Small electric motors stand in open cups on a toy quadcopter, and this piece keeps one of them in its cup against 0.27 N of lift and a pull of 10 N when the owner takes off the propeller. Measured from the cup's rim, the 7.0 mm can rises 4.0 mm and ends in a boss 2.6 mm wide and 0.7 mm high with a 1.0 mm shaft, while the propeller's hub turns 6.0 mm up. The cup is 9.2 mm wide outside and has three barbs, at 60, 180 and 300 degrees, each 2 mm wide, reaching a radius of 5.2 mm, with its underside 3.1 mm below the rim; ridges 3.8 mm wide at 0, 120 and 240 degrees reach a radius of 5.5 mm, and 800,000 pieces are needed a year.

With three barbs waiting on the cup, a snap-on cap needs no screw. I mould it in ABS: a dome 9.2 mm wide and 5.3 mm high, 0.7 mm under the hub. Its roof is 1.1 mm thick, lies 0.2 mm above the can and has a 3 mm hole for boss and shaft.

Three U-shaped stirrups hang between the ridges, and their bars catch 0.2 mm below the barbs. Each bar must spring out by about 0.3 mm. The cap's wall is cut away behind each stirrup up to 1.2 mm, which lengthens the arm to 4.5 mm, down to the bar's upper edge. At 1 mm thick it would still strain by 1.5 × 1 × 0.33 / 4.5² = 2.4%, too much for ABS, which should stay under about 2% in a snap. The arms are therefore 0.7 mm thick, and strain by 1.5 × 0.7 × 0.33 / 4.5² = 1.7%.

A pull of 10 N puts 3.3 N on each stirrup, about 2 MPa in its two legs. The inner faces lean by 3.5 degrees, because the mould shuts there through the stirrup. Three windows, 2.2 mm wide, open the dome above the ridges.

The part in CadQuery (millimetres):

```python
"""Motor collar. Caps the motor; its three stirrups snap over the pod's barbs."""

import math
import cadquery as cq

SHUT = 3.5  # degrees: the lean of the stirrups' inner faces, where steel shuts on steel
PLAY = 0.2
MOTOR_D = 7
MOTOR_L = 16
Z_MOTOR = 6.5
POD_D = 9.2
Z_POD_TOP = 18.5
Z_BARB = 15.4
COLLAR_H = 5.3
STIRRUP_R = 5.65  # leaves the arms 0.7 thick, so that the snap strains them by under 2%
STIRRUP_W = 4.7
STIRRUP_ROOT = 1.2
BARB_W = 2


def tan(angle):
    return math.tan(math.radians(angle))


def rib(x0, x1, width, z0, z1, draft=0):
    """A block from x0 to x1, with this width at z0, that narrows toward z1."""
    y0 = width / 2
    y1 = y0 - (z1 - z0) * tan(draft)
    return (
        cq.Workplane("YZ", origin=(x0, 0, 0))
        .polyline([(-y0, z0), (y0, z0), (y1, z1), (-y1, z1)])
        .close()
        .extrude(x1 - x0)
    )


def turned(part, angle):
    return part.rotate((0, 0, 0), (0, 0, 1), angle)


def stirrup_back(z):
    """Radius and height on a stirrup's inner face. It leans, as the mould shuts on it through the stirrup."""
    return POD_D / 2 + (STIRRUP_ROOT - z) * tan(SHUT), z


r, hang = POD_D / 2, Z_BARB - Z_POD_TOP - PLAY
collar = cq.Workplane(obj=cq.Solid.makeCone(r, r - 0.08, COLLAR_H)).faces(">Z").edges().fillet(1.7)

stirrup = (
    cq.Workplane("XZ")
    .polyline([
        stirrup_back(hang - 1.1),
        (STIRRUP_R, hang - 1.1),
        (STIRRUP_R - 0.4, 2.2),
        (3.9, 3.4),
        (3.9, STIRRUP_ROOT),
        stirrup_back(STIRRUP_ROOT),
    ])
    .close()
    .extrude(STIRRUP_W / 2, both=True)
    .intersect(rib(0, 8, STIRRUP_W, hang - 1.1, 4, 0.55))
    .cut(rib(3, 8, BARB_W + 0.2, hang, 4, -0.55))
)

for a in (60, 180, 300):
    collar = collar.cut(turned(rib(2, 8, STIRRUP_W, 0, STIRRUP_ROOT), a))  # frees the stirrup, so that its arm is 4.5 long
for a in (60, 180, 300):
    collar = collar.union(turned(stirrup, a))

bore, ceiling = MOTOR_D / 2 + 0.03, Z_MOTOR + MOTOR_L - Z_POD_TOP + PLAY
collar = collar.cut(
    cq.Workplane("XZ")
    .polyline([
        (0, 0),
        (bore + 0.3, 0),
        (bore + 0.04, 0.3),
        (bore, ceiling - 0.35),
        (bore - 0.35, ceiling),
        (1.5, ceiling),
        (1.5, COLLAR_H),
        (0, COLLAR_H),
    ])
    .close()
    .revolve(360, (0, 0, 0), (0, 1, 0))
)

collar_window = rib(2.9, 6, 2.2, COLLAR_H - 2, COLLAR_H + 1)
for a in (0, 120, 240):
    collar = collar.cut(turned(collar_window, a))

result = collar
```
